Drops of sample must be led from a port in a tank lid into a collecting tube. The port ends in a male Luer slip, 6% taper and 8 mm long, whose 3.96 mm tip is 2 mm below the lid's underside; round it is a recess 8 mm across and 6 mm deep. Below the lid, tube mouths lie 5 to 12 mm down, and the outlet must reach at least 3 mm into them. The smallest tube is 11 mm outside. The passage must be 1.4 mm or wider, the piece is pulled off by hand for flushing or replacement, and solvents and trace samples run through it. The need is 12,000 a year.

Everything here touches the sample, so one clean material is best: medical PP, injection-moulded, which 12,000 a year justifies.

The top is a female Luer with a 4.29 mm mouth, 8 mm deep. It seats 6 mm up the port's taper, which puts its mouth 4 mm inside the recess; at 6 mm outside it has 1 mm of room all round. A length of 21 mm then ends 17 mm below the lid, 5 mm into the lowest tube.

Below the socket the bore narrows steadily from 3.8 to 2.3 mm, with no ledge to hold sample, and one long core pin forms it all. The outside tapers to 4.2 mm, which enters an 11 mm tube easily. Walls stay between 0.75 and 0.95 mm, so the piece fills and cools evenly.

CAD program (CadQuery, mm):

```python
"""Needle, pointing down from its mouth at z = 0, which sits 4 mm above the lid's underside."""

import cadquery as cq

LUER_MOUTH = 4.29
LUER_TAPER = 0.06
LUER_L = 8
NEEDLE_L, NEEDLE_TOP, NEEDLE_TIP, NEEDLE_WALL = 21, 6, 4.2, 0.95


def luer_socket(mouth):
    """Female Luer that opens upward, from its floor to its mouth."""
    return [((LUER_MOUTH - LUER_TAPER * LUER_L) / 2, mouth - LUER_L), (LUER_MOUTH / 2, mouth)]


profile = [(NEEDLE_TOP / 2, 0), (NEEDLE_TIP / 2, -NEEDLE_L), (NEEDLE_TIP / 2 - NEEDLE_WALL, -NEEDLE_L), *luer_socket(0)]
arc = 360

result = cq.Workplane("XZ").polyline(profile).close().revolve(arc, (0, 0, 0), (0, 1, 0))
```
